- Task: carry an emergency stop button just under a robot's curved plastic top, so that a blow on the button doesn't load the plastic.
- Support: the inner face of an upright steel side plate, 5 mm thick. Below its top edge it has a solid band 24 mm high; under that is a window for cables.
- Button: a 22 mm panel device that needs a 22.3 mm hole and a nut 28 mm across flats from below. Its seat is centred 27 mm inboard of the plate's face and 12 mm above its top edge, tilted 20° outward.
- The plastic's underside is curved at a radius of 439 mm. On the button's axis it is parallel to the seat and 1.4 mm above it.
- Load: 200 N along the button's axis.
- Dry and indoors; 150 needed yearly.

A blow of 200 N lands about 29 mm from the support, so this is a short cantilever. Bent once from 3 mm S235 sheet and 32 mm wide, it has a section modulus of 48 mm³ at the bend: 200 N x 29 mm / 48 mm³ = 121 MPa, about half the yield.

The upright leg is 24 mm long, to match the solid band of the side plate, and is welded to it. The other leg rises inward at 20°, parallel to the plastic top at the button, so the button stands square to the surface. The leg is flat and the plastic curved, so the 1.4 mm gap narrows to 1.1 mm at the tip and 0.7 mm at the bend; a blow bends the leg down, away from the plastic.

The 22.3 mm hole leaves almost 5 mm of steel at both sides and at the tip. One laser cut and one bend suit 150 a year, and the tab is coated after welding.

The model, in build123d:

```python
"""Stop tab. Carries the stop button under the crown (the plastic top), from the cheek (the steel side plate).

The origin lies far below, at the foot of the robot's front and midway between its sides:
x runs outward, y backward and z up along the front, which leans back 10.5 degrees.
The side plate's inner face is at x = 176, and its top edge at z = 1291.5.
"""

from math import asin, copysign, degrees, radians, sqrt, tan
from build123d import *

RIM_X = 217
SHOULDER_S = 1277
CROWN_S = 1334
CROWN_R = (RIM_X**2 + (CROWN_S - SHOULDER_S) ** 2) / (2 * (CROWN_S - SHOULDER_S))
STOP_HOLE = 22.3
STOP_X = 150
STOP_U = 68
CHEEK_X = 176
STOP_PLATE_T = 3
STOP_TAB_W, STOP_TAB_LEG, STOP_SINK = 32, 24, 4


def slope(angle):
    return tan(radians(angle))


def crown_s(x, depth=0):
    return CROWN_S - CROWN_R + sqrt((CROWN_R - depth) ** 2 - x * x)


def point(frame, x, u, s):
    return (frame * Pos(x, u, s)).position


STOP_TILT = degrees(asin(STOP_X / CROWN_R))
FRONT_STOP = Pos(STOP_X, STOP_U, crown_s(STOP_X)) * Rot(0, STOP_TILT, 0) * Pos(0, 0, -STOP_SINK)


def beside(corners, by, closed=True, least=0):
    """The same corners moved sideways: to the left of their run, which is inward on an outline."""
    spots, moved = [Vector(*corner[:2]) for corner in corners], []
    for k, (spot, corner) in enumerate(zip(spots, corners)):
        into, out = (spot - spots[k - 1]).normalized(), (spots[(k + 1) % len(spots)] - spot).normalized()
        if not closed:
            into, out = (out, out) if k == 0 else (into, into) if k == len(spots) - 1 else (into, out)
        spot = spot + Vector(-into.Y - out.Y, into.X + out.X) * by / (1 + into.dot(out))
        moved.append((spot.X, spot.Y, *(max(r - copysign(1, into.cross(out).Z) * by, least) for r in corner[2:])))
    return moved


def outline(corners, plane=Plane.XY):
    """A sketch through corners, each rounded by its radius if it has one."""
    with BuildSketch(plane) as sketch:
        Polygon(*[corner[:2] for corner in corners], align=None)
        for corner in corners:
            if corner[2:]:
                fillet(sketch.vertices().sort_by_distance(corner[:2])[0], corner[2])
    return sketch.sketch


def bent(path, thickness, plane=Plane.YZ):
    """The section of a bent sheet that lies to the left of path."""
    return outline(path + beside(path, thickness, closed=False)[::-1], plane)


seat, tip = FRONT_STOP.position, point(FRONT_STOP, -STOP_TAB_W / 2, 0, 0)
knee = seat.Z - (CHEEK_X - seat.X) * slope(STOP_TILT)
with BuildPart() as tab:
    path = [(CHEEK_X, knee - STOP_TAB_LEG), (CHEEK_X, knee, 2 * STOP_PLATE_T), (tip.X, tip.Z)]
    extrude(bent(path, STOP_PLATE_T, Plane.XZ.offset(-STOP_U)), STOP_TAB_W / 2, both=True)
    with Locations(FRONT_STOP):
        Hole(STOP_HOLE / 2, STOP_PLATE_T + 1)

result = tab.part
```
